This gear swings the outer half of a painting robot's wrist, with 90 N m, or 175 N m at peak. Measure from the point where its axis crosses that of its driver, a 1:1 bevel with 40 teeth of module 3, a 60° pitch cone and an 11 mm face.

The aluminium housing that it turns ends at 86 and has ten M4 threads on a 138 mm circle. A bearing ring with a 150 mm bore sits on that housing from 83 to 96 and has to be clamped against it. Inside the gear a second bevel, 92.4 mm across its teeth, turns on two bearings with 116 mm outside diameter, at 46 to 54 and 78 to 86; its teeth must pass through toward the crossing point. Everything runs in grease. 400 a year.

The gear is also a bearing housing and a clamp, so teeth and seats must be true to each other. I turn it from 42CrMo4, mill and harden the 40 teeth, and grind the seats in one holding.

The bore behind the teeth is 96 mm, which lets the inner bevel through with 1.8 mm all round. It then steps to 111 mm as a shoulder and 116 mm for the two bearings. The body outside is 124 mm, leaving a 4 mm wall there.

A 157 mm flange, 7 mm thick, presses on the large bearing ring at 83, and a short 149.97 mm pilot enters the ring. The gear ends at 85.8, 0.2 mm short of the housing, so the screws squeeze the ring. At 4 kN a screw and a friction of 0.12, ten of them hold 10 × 4,000 × 0.12 × 0.077 = 370 N m, twice the peak.

CAD program (CadQuery, mm):

```python
"""Bend bevel."""

import cadquery as cq
from math import acos, cos, pi, radians, sin, tan

OBLIQUE = 60  # angle between the gear's axis and its driver's
CLEAR = {3: 3.4, 4: 4.5, 5: 5.5, 6: 6.6, 8: 9, 10: 11, 12: 13.5, 16: 17.5}  # ISO 273 medium
LEAD_IN = 0.5
BOND, NIP = 0.03, 0.2  # play of the pilot in the large bearing ring; gap between the pilot's end and the housing, so that the flange clamps the ring
BEVEL_BACKLASH = 0.02
BEVEL_MODULE, BEVEL_ADDENDUM, BEVEL_DEDENDUM = 3, 2.4, 3  # stub teeth
BEVEL_TEETH, BEVEL_WIDTH = 40, 11
MAIN_BEARING = (150, 176, 13)
TWIST_BEARING = (80, 96, 8)
IDLER_BEARING = (100, 116, 8)
BEND_BEARING_Z = 83
IDLER_BEARINGS_Z = (46, 78)
BEND_END_Z = 86


def steps(z, *sizes):
    """Corners of a stepped line that starts at z; each size is (diameter, z at which it ends)."""
    starts = [z, *(end for _, end in sizes)]
    return [p for start, (d, end) in zip(starts, sizes) for p in ((d, start), (d, end))]


def chamfered(line, side):
    """A turned line as (radius, z), with a lead-in on each square outer corner; side is 1 outside and -1 in a bore."""
    points = [complex(d / 2, z) for d, z in line]
    points, out = [points[0] - 2 * side, *points, points[-1] - 2 * side], []
    for a, b, c in zip(points, points[1:], points[2:]):
        u, v, size = (b - a) / abs(b - a), (c - b) / abs(c - b), min(LEAD_IN, abs(b - a) / 3, abs(c - b) / 3)
        out += [b - u * size, b + v * size] if side * (v / u).imag > 0.99 else [b]
    return [(p.real, p.imag) for p in out]


def half_tooth(module, teeth, r, backlash, angle=20):
    """Half the angle that an involute tooth fills at radius r."""
    involute = lambda a: tan(a) - a
    base = module * teeth / 2 * cos(radians(angle))
    return (pi * module / 2 - backlash) / (module * teeth) + involute(radians(angle)) - involute(acos(min(base / r, 1)))


CONE = radians(90 - OBLIQUE / 2)  # pitch cone of each bevel gear; its apex is where the two axes meet
CONE_LENGTH = BEVEL_MODULE * BEVEL_TEETH / 2 / sin(CONE)


def bevel_point(height, toe=False):
    """(diameter, distance from the apex) of a point that stands so high over the pitch cone, at the heel or the toe."""
    k = 1 - BEVEL_WIDTH / CONE_LENGTH if toe else 1
    return 2 * k * (CONE_LENGTH * sin(CONE) + height * cos(CONE)), k * (CONE_LENGTH * cos(CONE) - height * sin(CONE))


def bevel_flank(height):
    """A point of the flank at the heel, for a gap that lies on x."""
    d, z = bevel_point(height)
    teeth = BEVEL_TEETH / cos(CONE)
    angle = (pi / teeth - half_tooth(BEVEL_MODULE, teeth, BEVEL_MODULE * teeth / 2 + height, BEVEL_BACKLASH)) / cos(CONE)
    return cq.Vector(d / 2 * cos(angle), d / 2 * sin(angle), z)


def bevel_gap():
    """The gap between two straight bevel teeth, on x."""
    left = [bevel_flank(h) for h in (-BEVEL_DEDENDUM, 0, BEVEL_ADDENDUM + 0.4)]
    ends = []
    for k in (0.72, 1.1):
        a, b = [p * k for p in left], [cq.Vector(p.x, -p.y, p.z) * k for p in left]
        ends.append(
            cq.Wire.assembleEdges(
                [
                    cq.Edge.makeThreePointArc(*a),
                    cq.Edge.makeLine(a[2], b[2]),
                    cq.Edge.makeThreePointArc(*b[::-1]),
                    cq.Edge.makeLine(b[0], a[0]),
                ]
            )
        )
    return cq.Solid.makeLoft(ends, True)


# The blank
heel_tip = bevel_point(BEVEL_ADDENDUM)
toe_tip = bevel_point(BEVEL_ADDENDUM, toe=True)
toe_foot = bevel_point(-1.25 * BEVEL_DEDENDUM, toe=True)
outside = chamfered(
    [toe_tip, heel_tip, (heel_tip[0], 44)]
    + steps(44, (124, 76), (MAIN_BEARING[0] + 7, BEND_BEARING_Z), (MAIN_BEARING[0] - BOND, BEND_END_Z - NIP)),
    1,
)
inside = chamfered(
    [toe_tip, (TWIST_BEARING[1], toe_foot[1]), (TWIST_BEARING[1], 41)]
    + steps(41, (IDLER_BEARING[1] - 5, IDLER_BEARINGS_Z[0]), (IDLER_BEARING[1], BEND_END_Z - NIP)),
    -1,
)
gear = (
    cq.Workplane("XZ")
    .polyline(outside + inside[:0:-1])  # both lines start at the toe's tip
    .close()
    .revolve(360, (0, 0, 0), (0, 1, 0))
)

# Screw holes in the flange
holes = (
    cq.Workplane("XY", origin=(0, 0, 76 - 0.5))
    .polarArray(69, 18, 360, 10)
    .circle(CLEAR[4] / 2)
    .extrude(BEND_END_Z - 76 + 1)
)
gear = gear.cut(holes)

# Teeth; the first gap lies half a pitch from x
gap = bevel_gap()
gaps = [
    gap.rotate(cq.Vector(0, 0, 0), cq.Vector(0, 0, 1), 360 * (k + 0.5) / BEVEL_TEETH)
    for k in range(BEVEL_TEETH)
]
result = gear.cut(cq.Workplane(obj=cq.Compound.makeCompound(gaps)))
```
